- Closes the back of a robot's shoulder drive housing and the open mouth of the plastic cover behind it, which reaches past the housing on one side.
- Datum: motor axis; x toward the robot's centre, y up, in mm.
- Housing back: x -87 to 76, y -88 to 85. M4 threads at (0, 77) and (0, -82).
- Cover: four M5 screws pass through to the housing at (-64, -70), (63, -70), (60, 74) and (-70, 74). Its side pod spans y -35 to 82 and reaches x = 190. A flat 3 mm foam gasket lies between.
- The motor is already fitted: 80 mm square, with sockets out to x = 54. The piece must pass over it.
- A split grommet for a 30 mm hole sits at (130, 62).
- Dust and wiping, IP54. 450 a year.

One flat sheet can close both openings, so this is a laser-cut blank in 5052, powder coated, with no bends.

The outline follows the housing's back and runs on to x = 191 behind the pod, bowed there as the pod is. The window is 120 × 100 mm. That leaves 6 mm beside the motor's sockets and 10 mm above and below its frame, so the plate goes on after the motor.

The gasket needs a flat face, so the two M4 screws are countersunk. Their heads go 2.2 mm deep, and a sheet of 4 mm keeps 1.8 mm of metal under them. The four cover screws have plain 5.5 mm holes and clamp the plate as well. The 30 mm hole holds the grommet directly, with no extra ring.

The foam seals only the cover's side. Dry, the sheet would lie metal on metal on the housing, with 144 mm between the screws at each flank, and splashes could creep in, which falls short of IP54. So the housing's whole back face, round the screw holes too, gets a thin coat of silicone sealant before the plate goes on. It is a neutral-curing one, as the acid from the common kind attacks metal. The motor can be changed with the plate in place, but whoever takes the plate off must clean both faces and coat the housing anew.

CAD program (CadQuery, mm):

```python
"""Cover plate. Its z = 0 face is bedded on the housing in silicone sealant."""

import cadquery as cq

SHOULDER_R = 185
CLEAR = {3: 3.4, 4: 4.5, 5: 5.5, 6: 6.6, 8: 9, 16: 17.5}
SUNK_HEAD = 2.24  # ISO 10642, times the thread
BASE_SEAT = 85
BUSH_AT = (55, 62)
BUSH_HOLE = 30
HOUSING_CORNERS, HOUSING_CROWN = [(-77, -80), (76, -80), (76, BASE_SEAT), (-87, BASE_SEAT)], -88
COVER_SCREWS = [(-64, -70), (63, -70), (60, 74), (-70, 74)]
COVER_PLATE_T, COVER_WINDOW, PLATE_SCREWS = 4, (120, 100), [(0, 77), (0, -82)]  # it shuts the mouth of cover and pod
POD_BULGE = 15
POD_REACH = (190, 186)
POD_UNDER = (-35, -22)

CABLE_WAY = SHOULDER_R - BUSH_AT[0], BUSH_AT[1]


def cover_sheet(thickness, screw_hole, cable_hole):
    """It spans the housing's back and the mouth of the pod."""
    a, b, _, d = HOUSING_CORNERS
    top, under, side = BASE_SEAT - 1, POD_UNDER[0] - 1, POD_REACH[0] - POD_BULGE + 1
    window = cq.Workplane("XY").rect(*COVER_WINDOW).extrude(thickness).edges("|Z").fillet(8)
    return (
        cq.Workplane("XY")
        .moveTo(*a)
        .threePointArc(((a[0] + b[0]) / 2, HOUSING_CROWN), b)
        .lineTo(b[0], under)
        .lineTo(side, under)
        .threePointArc((side + POD_BULGE, (top + under) / 2), (side, top))
        .lineTo(d[0], top)
        .close()
        .extrude(thickness)
        .edges("|Z")
        .fillet(6)
        .cut(window)
        .faces(">Z")
        .workplane(origin=(0, 0, thickness))
        .pushPoints(COVER_SCREWS)
        .hole(screw_hole)
        .pushPoints([CABLE_WAY])
        .hole(cable_hole)
    )


result = (
    cover_sheet(COVER_PLATE_T, CLEAR[5], BUSH_HOLE)
    .faces(">Z")
    .workplane(origin=(0, 0, COVER_PLATE_T))
    .pushPoints(PLATE_SCREWS)
    .cskHole(CLEAR[4], SUNK_HEAD * 4, 90)
)
```
